- A hinge pin in the open linkage of an air clamp. Datum: its own middle.
- It passes through a centre piece up to 16 mm wide and through one 4.4 mm link on each side, whose outer faces lie 12.45 mm from the datum.
- All holes are reamed to 6 mm and greased.
- The centre piece pulls with 1,164 N, and each link takes half.
- A hexagon key has to pass the pin's end, 14.7 mm from the datum.
- The pin must come out with hand tools, from either side.
- It swings through up to about 55° each way per cycle, for one million cycles, among chips and cutting oil.
- Make 3,000 a year.

Wear and rust decide the material here, since the load is modest: 582 N on 28 mm² is 21 MPa in shear. Bending is highest in the middle: with the centre piece's pull spread evenly, 582 × (2.25 + 4)/21 is about 173 MPa. Stainless 420 can be hardened and resists rust where the cutting oil carries water, so the pin is turned from it, hardened and ground to 5.97 mm. That gives 0.03 mm of play in the reamed holes.

A solid head would allow removal from one side only. I cut a groove at each end for a DIN 471 circlip, with a 0.5 mm washer under it. The grooves are 5.7 mm at the root and 0.8 mm wide, and start 13.0 mm from the middle, which leaves 0.05 mm of play beside link and washer.

Only 0.8 mm of pin remains beyond each groove. The end lies at 14.6 mm, just inside the key's path, and a 0.3 mm chamfer leads it into the holes.

CAD program (FreeCAD, mm):

```python
"""Link pin."""

import FreeCAD as App
import Part
from FreeCAD import Vector

LEAD_IN = 0.3  # chamfer at both ends of the pin
PIN_D, PIN_PLAY = 6, 0.03
POST_W = 16
LINK_T = 4.4
WASHER_T = 0.5
CLIP_GROOVE_D = 5.7
CLIP_GROOVE_W = 0.8
END_PLAY = 0.05  # beside each link and washer
PIN_END = 0.8  # beyond the groove: short, so that the hexagon key passes it
LINK_PIN_GRIP = POST_W / 2 + END_PLAY + LINK_T + WASHER_T + END_PLAY
grip = LINK_PIN_GRIP

half_length = grip + CLIP_GROOVE_W + PIN_END
pin = Part.makeCylinder((PIN_D - PIN_PLAY) / 2, 2 * half_length, Vector(0, 0, -half_length))
pin = pin.makeChamfer(LEAD_IN, [e for e in pin.Edges if isinstance(e.Curve, Part.Circle)])

for side in (-1, 1):
    base = Vector(0, 0, side * (grip + CLIP_GROOVE_W / 2) - CLIP_GROOVE_W / 2)
    groove = Part.makeCylinder(PIN_D, CLIP_GROOVE_W, base)
    groove = groove.cut(Part.makeCylinder(CLIP_GROOVE_D / 2, CLIP_GROOVE_W, base))
    pin = pin.cut(groove)

result = pin
Part.show(result)
```
